Corner post for the welded cabinet frame of a delivery robot, one at each front corner. It stands on the base deck, our datum, and a 2 mm top sheet lies on its end 695 mm higher.

Level rails, 25 mm square, are welded to two neighbouring faces, with their centres 12.5, 145.5, 545.5 and 682.5 mm up. Their seams are dressed flush, because a liner and the outer skins pass close by. The rails, not this post, are bolted to the deck.

The hardest case is a person pushing the laden robot's top until it tips: 240 N, shared by four posts. The whole robot should stay light, above all high up. Indoors and dry, behind covers. We need 600 a year.

Square tube gives flat faces for rails from two sides and is stiff both ways. A 25 mm tube matches the rails, so the dressed seams end flush. It is 6063-T6 aluminium, a third of steel's weight and easy to weld.

With a 2 mm wall the section modulus is 1308 mm³. A quarter of 240 N at the top of a 695 mm cantilever makes 42 N m, or 32 MPa. Welding softens the tube to a yield of roughly 65 MPa, so there is a factor of two even without counting the rails' help.

The post is sawn square to 695 mm and has no holes. The rails butt against its plain faces, and nothing is screwed to it.

The part in build123d (millimetres):

```python
"""Front upright, drawn about its middle with z up: the deck is at z = -347.5."""

from build123d import *

UP = (Align.CENTER, Align.CENTER, Align.MIN)
DOWN = (Align.CENTER, Align.CENTER, Align.MAX)
CUT = Mode.SUBTRACT
RIGHT = (1, 0, 0)
LEFT = (-1, 0, 0)
BACK = (0, 1, 0)
AHEAD = (0, -1, 0)
ABOVE = (0, 0, 1)
SIDES = (1, -1)
FAR = 2000
CLEAR = {3: 3.4, 4: 4.5, 5: 5.5, 6: 6.6, 8: 9}
RIVET_HOLE = 4.1
WALL = 3
CREASE_Z = 298
REAR, REAR_TOP = 360, 32
FRONT_SEAM = -222
REAR_SEAM = REAR - REAR_TOP
SIDE_MID = (FRONT_SEAM + REAR_SEAM) / 2
DECK_TOP = CREASE_Z - WALL
TUBE, TUBE_WALL, FRAME_X, FRAME_Y, FRAME_TOP = 25, 2, 222, (-311.5, 344.5), 990
WELD_PREP = 1.5  # the rails' ends are bevelled, so that their seams can be dressed flush
FRAME_MID, FRAME_MID_Z = sum(FRAME_Y) / 2, (DECK_TOP + FRAME_TOP) / 2
INSIDE_X = FRAME_X - TUBE / 2
FRAME_PIN, FRAME_PIN_Y = (6, 12), (-180, 210)  # two dowels place the frame on the deck
FOOT_BOLT_Y, TOP_RIVET_Y, LINER_RIVET_Y = (-250, -110, 130, 280), (-260, 20, 300), (-250, 290)
SIDE_BOSS_Y, FRONT_BOSS_X = (SIDE_MID - 185, SIDE_MID + 185), 150
REAR_BOLT_Z, VENT_HOLE, ACCESS_D = (335, 560, 950), 18, 10
CRUSH_D = {4: 8, 8: 12}
HINGE_Z = (380, 642, 904)
HINGE_BOLTS = 43
BOLT_Z = 680
BOLT_HOLE = 20
DOOR_SWITCH_Z = 600
LATCH_SCREW_Z = (642, 728)


def at(point, z=ABOVE, x=None):
    """A place with its z axis along z."""
    return Location(Plane(point, x_dir=x or (BACK if abs(z[0]) > 0.9 else RIGHT), z_dir=z))


def bores(places, d, depth=FAR, point=False):
    """Holes that go depth down from each place; point adds the drill's cone."""
    with Locations(*places):
        Cylinder(d / 2, depth, align=DOWN, mode=CUT)
        if point:
            with Locations(Location((0, 0, -depth), (180, 0, 0))):
                Cone(d / 2, 0, 0.3 * d, align=UP, mode=CUT)


def hinge_bolt_heights():
    return [z + s * HINGE_BOLTS / 2 for z in HINGE_Z for s in SIDES]


RAIL_L, CROSS_L, UPRIGHT_L = FRAME_Y[1] - FRAME_Y[0] - TUBE, 2 * INSIDE_X, FRAME_TOP - DECK_TOP
THROUGH = TUBE + 1
ONE_WALL = TUBE_WALL + 1


def sleeved(along, side, d):
    """The holes for a screw of size d that crosses a tube in a sleeve, which goes in from that side."""
    return [(along, side, CLEAR[d], THROUGH), (along, side, CRUSH_D[d] + 0.2, ONE_WALL)]


REAR_BOLTS = [h for z in REAR_BOLT_Z for h in sleeved(z - FRAME_MID_Z, AHEAD, 4)]
TUBES = {
    "front upright": (UPRIGHT_L, []),
    "hinge upright": (UPRIGHT_L, REAR_BOLTS + [(z - FRAME_MID_Z, *h) for z in hinge_bolt_heights() for h in ((BACK, CLEAR[5], ONE_WALL), (AHEAD, ACCESS_D, ONE_WALL))]),
    "latch upright": (UPRIGHT_L, REAR_BOLTS + [(z - FRAME_MID_Z, *h) for z in LATCH_SCREW_Z for h in ((AHEAD, CLEAR[4], ONE_WALL), (BACK, ACCESS_D, ONE_WALL))]
                      + [(BOLT_Z - FRAME_MID_Z, BACK, BOLT_HOLE, THROUGH), (DOOR_SWITCH_Z - FRAME_MID_Z, BACK, CLEAR[8], THROUGH)]),
    "foot rail": (RAIL_L, [h for y in FOOT_BOLT_Y for h in sleeved(y - FRAME_MID, AHEAD, 8)] + [(y - FRAME_MID, BACK, FRAME_PIN[0] + 0.2, ONE_WALL) for y in FRAME_PIN_Y]),
    "side rail": (RAIL_L, [h for y in SIDE_BOSS_Y for h in sleeved(y - FRAME_MID, LEFT, 4)] + [(y - FRAME_MID, LEFT, RIVET_HOLE, ONE_WALL) for y in LINER_RIVET_Y]),
    "top rail": (RAIL_L, [(y - FRAME_MID, AHEAD, RIVET_HOLE, ONE_WALL) for y in TOP_RIVET_Y]),
    "cross rail": (CROSS_L, [(0, BACK, VENT_HOLE, ONE_WALL)]),  # vents the weld, and takes the head of a deck screw
    "front rail": (CROSS_L, [h for s in SIDES for h in sleeved(s * FRONT_BOSS_X, BACK, 4)]),
}


def tube_holes(name):
    return [(at(Vector(side) * (TUBE / 2) + (0, 0, along), side), d, depth) for along, side, d, depth in TUBES[name][1]]


name = "front upright"

with BuildPart() as bar:
    with BuildSketch():
        Rectangle(TUBE, TUBE)
        Rectangle(TUBE - 2 * TUBE_WALL, TUBE - 2 * TUBE_WALL, mode=CUT)
    extrude(amount=TUBES[name][0] / 2, both=True)
    if name.endswith("rail"):
        chamfer([edge for end in bar.faces().filter_by(Axis.Z) for edge in end.outer_wire().edges()], WELD_PREP)
    for place, d, depth in tube_holes(name):
        bores([place], d, depth)

result = bar.part
```
